Two parallel side plates, with inner faces 312 mm apart, pass the bucket cylinder's thrust to an excavator's bucket, and they need a tie that holds them together and carries a lifting eye for loads up to 4.5 t. The plates' two pins are 700 mm apart; round the upper one swings a cylinder eye of 105 mm radius, and round the lower one lies a boss of 100 mm radius. It works in the open above the bucket, and 100 are needed a year.

The room between cylinder eye and boss is 495 mm long. I use 340 mm of it, so about 75 mm stays free at each end for the moving eye, for stones and for the welding torch. The plate is 312 mm wide and fills the space between the side plates, which it also sets at the right distance while they are welded.

The lifting eye decides the thickness. A load of 4.5 t is 44 kN, and in the middle of a 312 mm span it bends the plate with 3.4 kN m, even if the welded edges gave no help. With 30 mm the section is 340 × 30² / 6 = 51,000 mm³, so the stress is about 67 MPa in S355. That leaves room for a load that swings or jerks.

A flat rectangle is all the job needs: it is cut from plate and has no holes, bends or machined faces.

The model, in OpenSCAD:

```openscad
// Power link web.

$fn = 96;

CROSS_T = 30;
POWER_PLATE_Y = 176;
POWER_PLATE_T = 40;

half = POWER_PLATE_Y - POWER_PLATE_T / 2;

translate([-170, -half, -CROSS_T / 2])
    cube([340, 2 * half, CROSS_T]);
```
